- A flexible strip that joins the two segments of a robotic index finger and keeps a journal seated in its half-open socket. The bearing takes the cord's pull; the strip locates the segments and yields to side knocks.
- Motion: 0 to 90°, about a line 0.3 mm before the strip's middle plane. Draw it bent 61°, as in a pinch; it must spring back straight.
- Datum: the joint; z along the finger.
- Space between segments and covers: 1.3 mm, and 1.05 mm under a bead 5.2 mm from the joint. Each segment begins 2.2 mm from the joint and seats 16.4 mm of strip length, measured from the joint.
- Finger half width: 8.7 mm at the joint, changing 0.025 mm per mm, wider toward the knuckle.
- Pegs on both segments: 2.4 mm across, 5 mm each side of centre, 5.2 mm from the joint.
- Keep clear: bearing, 8.4 mm wide, to 2.9 mm each way; spring anchors 4.6 mm wide, from the bearing to 11.5 mm on the knuckle side and from 11.3 to 15 mm on the tip side.
- 150 a year.

The strip must bend 90° within 4.4 mm, a radius of about 2.8 mm. At 1.2 mm thick its surface stretches 0.6 / 2.80 = 21%. If the whole bend lay in the middle 3.4 mm, as the model draws it, that would be 0.6 / 2.16 = 28%, which polyurethane rubber of Shore A 85 takes and springs back from.

Since it is flat, with holes and slots only, it is laser-cut from sheet and needs no mould. Nothing is formed: the 61° is elastic.

Round the bearing a window 8.8 mm wide leaves a band of 4.3 mm on each side. These two bands, set wide apart, resist twist. The holes are 2.32 mm for 2.4 mm pegs, so the strip stays put until the covers clamp it.

Toward the knuckle a slot 5 mm wide runs to the end, past the spring's anchor, and widens to 6.4 mm over its last part. Toward the tip the strip stays whole from 3.4 to 10.6 mm and opens only for the other anchor. Each end is 16.3 mm long.

The model, in OpenSCAD:

```openscad
// Index joint ligament.

$fn = 96;

FIT = 0.2;  // clearance of printed pieces, a side
CURL = 61;
JOINT_HALF = 8.7;
DISTAL_TAPER = 0.025;
LIGAMENT_HALF = 0.6;
// length of a ligament that is drawn bent on each side of a joint; bent to an arc, it turns about a line so far before its middle plane
FLEX = 1.7;
PIVOT = 0.3;
KEY_AT = 5.2;
PEG_D = 2.4;
PEG_Y = 5;
KEY_PRESS = 0.08;  // of a peg in its hole
TAIL = 16.3;
// where a ligament's window for the bearing ends, and where its slot widens, for a screw's boss that only the little finger has there
WINDOW_END = 3.4;
BOSS_NOTCH = 12;
BEARING_HALF = 4.2;
POST_REACH = 1.7;
DISTAL_ANCHOR = 13;
CHANNEL_HALF = 2.5;
BOSS_D = 6;

WINDOW_HALF = BEARING_HALF + FIT;
eps = 0.01;

// The frame beyond a joint that is bent by angle.
module bent(angle) {
    translate([PIVOT, 0, 0]) rotate([0, angle, 0]) translate([-PIVOT, 0, 0]) children();
}

// An outline in y and z, extruded along x.
module plan_profile(x) {
    translate([x[0], 0, 0]) rotate([90, 0, 90]) linear_extrude(x[1] - x[0]) children();
}

// One clamped end of a ligament, with the holes for two pegs. Its windows are the children.
module leaf(z, halves, key) {
    root = z[0] - sign(z[1]) * eps;  // reaches into the web
    plan_profile([-LIGAMENT_HALF, LIGAMENT_HALF])
        difference() {
            polygon([
                [-halves[0], root], [halves[0], root], [halves[0], z[0]],
                [halves[1], z[1]], [-halves[1], z[1]], [-halves[0], z[0]]
            ]);
            for (y = [-PEG_Y, PEG_Y])
                translate([y, key]) circle(d = PEG_D - KEY_PRESS);
            children();
        }
}

module window(z, half = CHANNEL_HALF) {
    offset(r = 1) offset(delta = -1)
        translate([-half, min(z)]) square([2 * half, abs(z[1] - z[0])]);
}

// The length that is drawn bent: a band on each side of the window.
module web(angle, half) {
    radius = FLEX / tan(angle / 2) + PIVOT;
    translate([radius, 0, -FLEX]) rotate([90, 0, 0]) rotate([0, 0, 180 - angle])
        rotate_extrude(angle = angle)
            for (y = [-half, WINDOW_HALF])
                translate([radius - LIGAMENT_HALF, y])
                    square([2 * LIGAMENT_HALF, half - WINDOW_HALF]);
}

union() {
    web(CURL, JOINT_HALF);
    leaf([-FLEX, -TAIL], [JOINT_HALF, JOINT_HALF + TAIL * DISTAL_TAPER], -KEY_AT) {
        window([0, -WINDOW_END], WINDOW_HALF);
        window([0, -TAIL]);
        window([-BOSS_NOTCH, -TAIL - 2], BOSS_D / 2 + FIT);
    }
    bent(CURL)
        leaf([FLEX, TAIL], [JOINT_HALF, JOINT_HALF - TAIL * DISTAL_TAPER], KEY_AT) {
            window([0, WINDOW_END], WINDOW_HALF);
            window([DISTAL_ANCHOR - POST_REACH - 0.7, TAIL + 2]);
        }
}
```
